An 8-inch (203.2 mm) propeller for a four-rotor aircraft, turning anticlockwise seen from above. Datum: the motor's seat, heights in mm.

- It should lift 9.8 N in hover, and 18.6 N in short bursts, at no more than 17,000 rpm and 0.25 N·m.
- The structure is designed for 21 N.
- The seat is 13 across, with grooves 0.3 deep that bite into the hub.
- An M5 shaft stands 15 above the seat. The nut is 8 high with an 11.5 flange, and should end flush with the shaft.
- The motor's bell, 33.7 across, lies 3.8 below the seat at its rim; the arm lies 28 below.
- Blades hit grass at times, and crews carry spares.
- 8,000 a year fly on new aircraft.

Twisted blades, thousands of them, as a cheap spare: that means injection moulding. PA6 with 30% glass is stiff enough to hold its pitch and tough enough for grass.

Three blades share the lift. The chord is greatest, about 19 mm, a little over a third of the way out. At three-quarters of the radius the pitch is about 97 mm, close to 4 inches. Thickness falls from 2.7 mm at the hub to 1 mm near the tip, because bending grows inward. Both edges keep a 0.6 mm land, so that the nylon fills them.

The hub is 7 mm high, which puts an 8 mm nut flush with the shaft's end. Solid, it would sink as it cools, so nine 2.2 mm holes core it from below and leave walls of about 1.2 mm. Its side has 0.5° of draft. The 5.1 mm bore is drilled after moulding and slides over the M5 thread.

CAD program (build123d, mm):

```python
"""Anticlockwise propeller."""

import math
from build123d import *

UP = (Align.CENTER, Align.CENTER, Align.MIN)
PROP_R, BLADES, HUB_D, HUB_H, HUB_BORE, HUB_DRAFT, HUB_EDGE = 101.6, 3, 14.6, 7, 5.1, 0.5, 0.6
HUB_CORES, HUB_CORE_D, HUB_CORE_R, HUB_CORE_H = 9, 2.2, 4.9, 5.4
BLADE_LAND = 0.6
BLADE_ROOT, BLADE_STEP = 4.2, 8.15
BLADE = [(BLADE_ROOT + k * BLADE_STEP, *row) for k, row in enumerate([
    (4.6, -4.6, 5.2, 1.9, 2.2), (6.4, -6.5, 5.8, 0.7, 2), (7.8, -8.1, 6.1, -0.4, 1.8), (8.7, -9, 6.2, -0.9, 1.65), (9.1, -9.1, 6.2, -0.7, 1.5), (9.1, -8.6, 6.1, 0.1, 1.35), (8.8, -7.8, 6, 1, 1.2),
    (8.3, -6.9, 5.9, 1.9, 1.1), (7.6, -5.9, 5.7, 2.6, 1), (6.8, -4.9, 5.5, 3.2, 0.85), (5.8, -4, 5.4, 3.7, 0.7), (4.5, -3.1, 5.2, 4, 0.55), (2.8, -2.2, 5, 4.3, 0.4)])]
BLADE_TIP = [(92, 5.6, 0), (PROP_R, 1.4, 3.5), (PROP_R, -2.2, 1.2), (97, -3.2, 0), (97, -8, 0), (105, -8, 0), (105, 8, 0), (92, 8, 0)]  # what is trimmed off to round it
AEROFOIL = [(0, 0, 0), (0.05, 0.4, 0.12), (0.15, 0.7, 0.15), (0.35, 0.9, 0.1), (0.6, 0.72, 0.05), (0.8, 0.42, 0.02), (1, 0, 0)]  # share of chord, of thickness above and below


def blends(corners):
    """For each corner: where its radius begins, its middle and where it ends."""
    spots, out = [Vector(*c[:2]) for c in corners], []
    for k, (spot, corner) in enumerate(zip(spots, corners)):
        back, on = (spots[k - 1] - spot).normalized(), (spots[(k + 1) % len(spots)] - spot).normalized()
        half, radius = math.radians(back.get_angle(on)) / 2, corner[2]
        run = radius / math.tan(half)
        out.append((spot + back * run, spot + (back + on).normalized() * (radius / math.sin(half) - radius), spot + on * run))
    return out


def outline(corners, plane=Plane.XY):
    """A sketch of straights and radii through corners (x, y, radius)."""
    arcs = blends([(*c, 0)[:3] for c in corners])
    with BuildSketch(plane) as sketch:
        with BuildLine():
            for k, (start, middle, end) in enumerate(arcs):
                Line(arcs[k - 1][2], start)
                if (end - start).length > 1e-6:
                    ThreePointArc(start, middle, end)
        make_face()
    return plane.from_local_coords(Face(sketch.sketch_local.face().outer_wire()))


def blade_section(row, hand):
    """The aerofoil at one radius; hand 1 turns anticlockwise seen from above."""
    r, lead, trail, z_lead, z_trail, thick = row
    chord = [(hand * (lead + s * (trail - lead)), z_lead + s * (z_trail - z_lead), above, below) for s, above, below in AEROFOIL]
    back = [Vector(r, y, z + BLADE_LAND / 2 + above * thick) for y, z, above, _ in chord]
    face = [Vector(r, y, z - BLADE_LAND / 2 - below * thick) for y, z, _, below in chord]
    shares = [s for s, _, _ in AEROFOIL]
    return Face(Wire([Edge.make_spline(back, parameters=shares), Edge.make_line(back[-1], face[-1]), Edge.make_spline(face, parameters=shares), Edge.make_line(face[0], back[0])]))


hand = 1

with BuildPart() as blade:
    loft([blade_section(row, hand) for row in BLADE])
    extrude(outline([(r, hand * y, radius) for r, y, radius in BLADE_TIP]), amount=HUB_H, dir=(0, 0, 1), mode=Mode.SUBTRACT)
with BuildPart() as part:
    Cone(HUB_D / 2, HUB_D / 2 - HUB_H * math.tan(math.radians(HUB_DRAFT)), HUB_H, align=UP, rotation=(0, 0, 60))
    fillet(part.edges().group_by(Axis.Z)[-1], HUB_EDGE)
    with PolarLocations(0, BLADES):
        add(blade.part)
    Cylinder(HUB_BORE / 2, HUB_H, align=UP, mode=Mode.SUBTRACT)  # slides on the M5 shaft
    with PolarLocations(HUB_CORE_R, HUB_CORES, 180 / HUB_CORES):
        Cone(HUB_CORE_D / 2, HUB_CORE_D / 2 - 0.06, HUB_CORE_H, align=UP, mode=Mode.SUBTRACT)

result = part.part
```
